When hedge shears snap shut, two identical soft stops meet, one on each steel shank. Design that stop. Distances are measured from the plane where the two meet, square to it.

- The shank is 4 mm thick. Its straight edge lies 8.5 mm from the meeting plane and parallel to it, and runs at least 8 mm to either side of the stop's axis. Behind the edge the shank is more than 25 mm deep.
- A flat tab, as thick as the shank, stands 5.5 mm out from that edge toward the meeting plane, on the stop's axis. It is 6.5 mm wide at its neck, 8.2 mm wide at 3.3 mm from the edge, and about 4 mm wide at its end.
- Each closing presses the stops together with up to 400 N, as a quick blow.
- It must push on by hand, without tools, and stay on.
- Sap, rain, sun and frost.
- 100,000 a year.

The stop has to stretch over a barb, soften a blow and survive outdoors. A tough elastomer does all three, so I mould it in TPU.

It is a round block 17 mm across and 17 mm long. The front half lies between the meeting plane and the shank's edge and takes the blow. The rear half straddles the shank with a 3.6 mm slot, which pinches the 4 mm steel and keeps the block from rocking.

The pocket copies the tab's outline, so the rubber closes behind the barb, which is about 0.9 mm wider than the neck on each side.

Only 3 mm lies between the tab's end and the meeting plane. A dimple 8 mm across and 1.2 mm deep in the face therefore moves the blow out to the ring around it, where more rubber lies behind.

The outside drafts by 0.2 mm each way from the level of the shank's edge, where the mould can part. The back is rounded at 6.5 mm, so it doesn't catch on twigs.

CAD program (FreeCAD, mm):

```python
"""Bumper."""

import math

import FreeCAD as App
import Part
from FreeCAD import Vector

STRIP = 4
LUG_Y = 8.5
TAB = [(2.8, 0, 0.8), (4.3, -3.3, 1.2), (2.5, -5.5, 1)]  # half of the shank's barbed tab, which the pocket copies
BUMPER_D, BUMPER_L, BUMPER_BACK_R, BUMPER_RIM_R = 17, 17, 6.5, 1.5
DIMPLE_D, DIMPLE_DEPTH, DIMPLE_R, DRAFT = 8, 1.2, 0.5, 0.2
POCKET_W = STRIP - 0.4  # pinches the shank


def rounded_face(corners):
    """Face in the XZ plane from (x, z, radius) corners; radius 0 leaves a corner sharp."""
    pts = [Vector(x, 0, z) for x, z, _ in corners]
    arcs = []
    for i, (_, _, radius) in enumerate(corners):
        p = pts[i]
        if radius == 0:
            arcs.append((p, p, p))
            continue
        a = (pts[i - 1] - p).normalize()
        b = (pts[(i + 1) % len(pts)] - p).normalize()
        half = a.getAngle(b) / 2
        setback = radius / math.tan(half)
        middle = p + (a + b).normalize() * (radius / math.sin(half) - radius)
        arcs.append((p + a * setback, middle, p + b * setback))

    edges = []
    for i, (start, middle, end) in enumerate(arcs):
        edges.append(Part.LineSegment(arcs[i - 1][2], start).toShape())
        if corners[i][2] > 0:
            edges.append(Part.Arc(start, middle, end).toShape())
    return Part.Face(Part.Wire(edges))


def tab_corners(x, y):
    return [(x - u, y + v, r) for u, v, r in TAB] + [(x + u, y + v, r) for u, v, r in TAB[::-1]]


corners = [(DIMPLE_D / 2 - DRAFT, DIMPLE_DEPTH, DIMPLE_R), (DIMPLE_D / 2, 0, DIMPLE_R),
           (BUMPER_D / 2 - DRAFT, 0, BUMPER_RIM_R), (BUMPER_D / 2 - DRAFT, BUMPER_L, BUMPER_BACK_R)]
seam = (BUMPER_D / 2, LUG_Y, 0)
profile = rounded_face([(0, DIMPLE_DEPTH, 0), *corners[:-1], seam, corners[-1], (0, BUMPER_L, 0)])
bumper = profile.revolve(Vector(0, 0, 0), Vector(0, 0, 1), 360)

# straddles the shank and takes its tab
pocket = rounded_face([(-BUMPER_D, LUG_Y, 0), *tab_corners(0, LUG_Y), (BUMPER_D, LUG_Y, 0),
                       (BUMPER_D, BUMPER_L, 0), (-BUMPER_D, BUMPER_L, 0)])
pocket.translate(Vector(0, -POCKET_W / 2, 0))
bumper = bumper.cut(pocket.extrude(Vector(0, POCKET_W, 0))).removeSplitter()

result = bumper
Part.show(result)
```
